The lid of a wing servo, 30 x 10 mm in plan and 8 mm high, holds the output's 5 x 9 x 3 bearing at x = 8.5 from height 4.5 above the seam, lets a 4.95 mm spline out, and steadies gear pins of 1.2 at x = −2.9 (top at 3.3) and 1.5 at 2.5 (top at 6.8), yet must lift off for service. Below it turn an 8.7 mm gear at 8.5 up to height 4.2, at 2.5 an 8.4 mm wheel up to 0.8 and a 4.5 mm pinion up to 4.35, and at −2.9 a 3.5 mm pinion up to 1.05; the case beneath locates it by round lips of radius 4.56 about x = −8.3 and 8.5, up to 1.05 high. Four M1.4 screws at (±13.6, ±3.6), heads 2.7 x 1.2, must not stand proud, and 2.5 mm wing screws cross the thickness at x = ±18, height 4.2, with a third 35 mm below, against 71 N on a 10 mm arm at height 9.75; 3,000 a year, light.

A 9 mm bearing in a 10 mm case leaves 0.5 mm of wall, so I mill the lid from 6061-T6 bar and cut bearing seat and pin holes in one set-up, which keeps them in line. It is then clear anodised, with the seats plugged.

The bearing is pressed in from below. A relief 7 mm across and 0.1 mm deep lets the roof touch only its outer ring. The pin holes are drawn 0.003 mm over size but cut to ±0.011 mm, so pins graded in steps of 0.002 mm are picked to slide in the finished holes; then the lid pulls off by hand while the bearing stays in it.

The mounting lugs are 2 mm thick. The worse one takes about 78 N at 3 mm from the wall: 233 N mm over a section modulus of 5.3 mm³ is 44 MPa.

Corner recesses 1.3 mm deep sink the 1.2 mm screw heads. A 7 mm blind bore at the end away from the output saves 0.6 g and leaves a 0.8 mm roof.

CAD program (CadQuery, mm):

```python
"""Top case."""

import cadquery as cq

LENGTH, THICK, CORNER_R = 30, 10, 1
MIDDLE_H = 9.3
TOP_H = 8
EDGE = 0.2  # chamfer round the top face
LUG_T, LUG_R, LUG_ROOT_R, LUG_HOLE, LUG_CHAMFER = 2, 1, 0.5, 3, 0.15
SIDE_LUG, SIDE_HOLE_X, SIDE_HOLE_Z = 6, 18, 4.2
SCREW_X, SCREW_Y = 13.6, 3.6
RECESS_REACH, RECESS_R, RECESS_DEPTH = 1.6, 2, 1.3  # from the screw to its recess's sides, and the corner between these
SCREWS = [(sx * SCREW_X, sy * SCREW_Y) for sx in (-1, 1) for sy in (-1, 1)]
CLEARANCE_HOLE = 1.5
OUTPUT_X = 8.5
PIN_B_X = OUTPUT_X - 6
PIN_A_X = PIN_B_X - 5.4
MOTOR_X = PIN_A_X - 5.4
FIRST_FACE, SECOND_FACE, THIRD_FACE, FOURTH_FACE, OUTPUT_FACE = 0.7, 1.1, 1, 2.1, 3
WHEEL_GAP, END_FLOAT, SHAFT_FLOAT = 0.4, 0.15, 0.1  # 0.25 is left between wheels when the two stacks float opposite ways
NOSE_H = 0.2
PIN_A_D, PIN_A_L, PIN_A_SEAT = 1.2, 10, 1
PIN_B_D, PIN_B_L, PIN_B_SEAT = 1.5, 14, 1.5
PUSH_FIT = 0.003
PRESS_FIT = 0.01
PIN_CHAMFER = 0.1
UNDER_DECK = 2.3
LOW_DECK = UNDER_DECK + 1.3
HIGH_DECK = LOW_DECK + NOSE_H + FIRST_FACE + WHEEL_GAP
THIRD_Z = HIGH_DECK + SECOND_FACE + WHEEL_GAP
FOURTH_Z = THIRD_Z + THIRD_FACE + WHEEL_GAP
OUTPUT_GEAR_Z = LOW_CEILING = FOURTH_Z + NOSE_H + FOURTH_FACE + WHEEL_GAP
HIGH_CEILING = OUTPUT_GEAR_Z + OUTPUT_FACE + NOSE_H + SHAFT_FLOAT
PIN_A_Z, PIN_B_Z = LOW_DECK - PIN_A_SEAT, LOW_DECK - PIN_B_SEAT
GEAR_ROOM_R = 4.6
PINION_ROOM_R = 2.5
HOLLOW_D, ROOF = 7, 0.8  # lightening bore over the motor
UPPER_BEARING = (5, 9, 3, 9, True)  # MR95ZZ, the largest that passes over the spline and fits the case: static rating 169 N; at stall 135 N from the teeth, up to 224 N with the horn
UPPER_SEAT = UPPER_BEARING[1] - PRESS_FIT
RELIEF_D, RELIEF_DEPTH = 7, 0.1  # the roof touches the outer ring only
SHAFT_HOLE = 5.3


def slot_sketch(from_x, to_x, radius, z):
    """A round-ended room between two of the axes, at height z."""
    return cq.Workplane("XY", origin=((from_x + to_x) / 2, 0, z)).slot2D(to_x - from_x + 2 * radius, 2 * radius)


low_ceiling, high_ceiling = LOW_CEILING - MIDDLE_H, HIGH_CEILING - MIDDLE_H
span = LENGTH + 2 * SIDE_LUG
case = (
    cq.Workplane("XY")
    .box(LENGTH, THICK, TOP_H, centered=(True, True, False))
    .edges("|Z")
    .fillet(CORNER_R)
    .union(cq.Workplane("XY").box(span, LUG_T, TOP_H, centered=(True, True, False)))
)
case = (
    case.edges("|Z")
    .filter(lambda e: abs(abs(e.Center().x) - LENGTH / 2) + abs(abs(e.Center().y) - LUG_T / 2) < 0.01)
    .fillet(LUG_ROOT_R)
)

# Open corner recesses for the screw heads
recesses = (
    cq.Workplane("XY", origin=(0, 0, TOP_H - RECESS_DEPTH))
    .pushPoints([(x + RECESS_REACH * x / SCREW_X, y + RECESS_REACH * y / SCREW_Y) for x, y in SCREWS])
    .rect(4 * RECESS_REACH, 4 * RECESS_REACH)
    .extrude(RECESS_DEPTH)
    .edges("|Z")
    .fillet(RECESS_R)
)
case = case.cut(recesses).faces(">Z").edges().chamfer(EDGE)

# Rounded lug corners and mounting holes
case = case.intersect(
    cq.Workplane("XY").box(span, 2 * THICK, TOP_H, centered=(True, True, False)).edges("|Y").fillet(LUG_R)
)
case = (
    case.copyWorkplane(cq.Workplane("XZ", origin=(0, -LUG_T / 2, 0)))
    .pushPoints([(end * SIDE_HOLE_X, SIDE_HOLE_Z) for end in (-1, 1)])
    .cskHole(LUG_HOLE, LUG_HOLE + 2 * LUG_CHAMFER, 90, LUG_T)
    .copyWorkplane(cq.Workplane("ZX", origin=(0, LUG_T / 2, 0)))
    .pushPoints([(SIDE_HOLE_Z, end * SIDE_HOLE_X) for end in (-1, 1)])
    .cskHole(LUG_HOLE, LUG_HOLE + 2 * LUG_CHAMFER, 90, LUG_T)
)

# Gear room, deeper over the last pinion and the output gear
case = (
    case.cut(slot_sketch(MOTOR_X, OUTPUT_X, GEAR_ROOM_R, 0).extrude(low_ceiling))
    .cut(slot_sketch(PIN_B_X, OUTPUT_X, PINION_ROOM_R, 0).extrude(high_ceiling))
    .cut(cq.Workplane("XY").moveTo(OUTPUT_X, 0).circle(GEAR_ROOM_R).extrude(high_ceiling))
    .cut(cq.Workplane("XY").moveTo(MOTOR_X, 0).circle(HOLLOW_D / 2).extrude(TOP_H - ROOF))
)

# Bearing seat and pin holes
case = (
    case.copyWorkplane(cq.Workplane("YX", origin=(0, 0, high_ceiling)))
    .pushPoints([(0, OUTPUT_X)])
    .cskHole(UPPER_SEAT, UPPER_SEAT + 2 * PIN_CHAMFER, 90, UPPER_BEARING[2])
    .pushPoints([(0, OUTPUT_X)])
    .hole(RELIEF_D, UPPER_BEARING[2] + RELIEF_DEPTH)
    .pushPoints([(0, OUTPUT_X)])
    .hole(SHAFT_HOLE)
)
for x, ceiling, pin, pin_top in ((PIN_A_X, LOW_CEILING, PIN_A_D, PIN_A_Z + PIN_A_L), (PIN_B_X, HIGH_CEILING, PIN_B_D, PIN_B_Z + PIN_B_L)):
    case = (
        case.copyWorkplane(cq.Workplane("YX", origin=(0, 0, ceiling - MIDDLE_H)))
        .pushPoints([(0, x)])
        .cskHole(pin + PUSH_FIT, pin + 2 * PIN_CHAMFER, 90, pin_top + END_FLOAT - ceiling)
    )
case = case.cut(cq.Workplane("XY").pushPoints(SCREWS).circle(CLEARANCE_HOLE / 2).extrude(TOP_H))

result = case
```
